A hollow fork for a pallet truck. It slides into the pallet over a fixed leg.

- Datum: the fork's centre line, the heel face and the floor, forks lowered.
- Pallet: 100 mm high opening, 227 mm wide.
- Leg below: top at 78 mm, up to 130 mm wide.
- Load rollers in the leg: 84 mm diameter, 70 wide, centred 610 and 720 mm from the heel. Their tops are at 84 mm and rise 4.4 mm when they rock.
- Two 15 mm ribs inside carry most of the bending. Their outer faces are 84 mm from the centre line. From the heel to 215 mm they rise flush with the fork's top; beyond that they stay below 69 mm.
- A 10 mm carriage plate stands behind the heel face; the fork runs through to its far side.
- A welded tip starts at 1020 mm.
- Load: 6.9 kN at 600 mm.
- 600 a year.

Height decides this piece. The leg ends at 78 mm and the pallet begins at 100. With 6 mm of air and 6 mm of sheet the top lies at 90, which leaves 10 mm for entry.

It is a channel 180 mm wide and 60 mm high, laser cut from S355 and bent, so that the sides add stiffness and the ribs can be welded against them. The inside bends have a 14 mm radius, which ends just above the ribs' 69 mm.

At the heel the ribs need the full height. Both bends are cut away there to 215.5 mm, and a tongue 137 mm wide stays between the ribs with a 0.5 mm root gap for the weld.

The rollers would strike the top when they rock, so it has a window 84 mm wide and 190 mm long with 12 mm corners. Edges that hands and pallets meet are broken.

The part in FreeCAD (millimetres):

```python
"""Fork. x = 0 is its centre line and z = 0 the floor; the heel face lies at y = 385, and the tip points to +y."""

import FreeCAD as App
import Part
from FreeCAD import Vector

WHEELBASE = 1050
HEEL, FORK_L, FORK_W, FORK_TOP, FORK_H, FORK_T, FORK_R = 385, 1150, 180, 90, 60, 6, 14  # a pair of forks is 570 across and enters a Euro pallet
NOSE_L = 130
CARRIAGE_T = 10
RIB_T = 15
CARRIAGE_Y = HEEL - CARRIAGE_T
RIB_ARM = FORK_TOP - FORK_T - FORK_R - 1
HEEL_END = 600
ROOT_GAP = 0.5  # between a rib and the cut edges that are welded to it at the heel
TONGUE_HALF = FORK_W / 2 - FORK_T - RIB_T - ROOT_GAP
SIDES = (-1, 1)


def block(x, y, z):
    return Part.makeBox(abs(x[1] - x[0]), abs(y[1] - y[0]), abs(z[1] - z[0]), Vector(min(x), min(y), min(z)))


NOSE_Y = HEEL + FORK_L - NOSE_L

w, low = FORK_W / 2, FORK_TOP - FORK_H


def bar(half, top, r):
    """A bar from the carriage to the nose, its two long top edges rounded."""
    body = block((-half, half), (CARRIAGE_Y, NOSE_Y), (low, top))
    edges = [e for e in body.Edges if e.BoundBox.YLength > 1 and e.CenterOfMass.x != 0 and e.CenterOfMass.z > top - 1
             and e.BoundBox.XLength < 1]
    return body.makeFillet(r, edges)


fork = bar(w, FORK_TOP, FORK_R + FORK_T).cut(bar(w - FORK_T, FORK_TOP - FORK_T, FORK_R))

window = block((-42, 42), (WHEELBASE - 95, WHEELBASE + 95), (FORK_TOP - FORK_T, FORK_TOP))
window = window.makeFillet(12, [e for e in window.Edges if e.BoundBox.ZLength > 1])
fork = fork.cut(window)  # over the load rollers

for s in SIDES:  # the ribs take the place of both bends at the heel
    fork = fork.cut(block((s * TONGUE_HALF, s * w), (CARRIAGE_Y, HEEL_END + ROOT_GAP), (RIB_ARM, FORK_TOP)))

result = fork.removeSplitter()
Part.show(result)
```
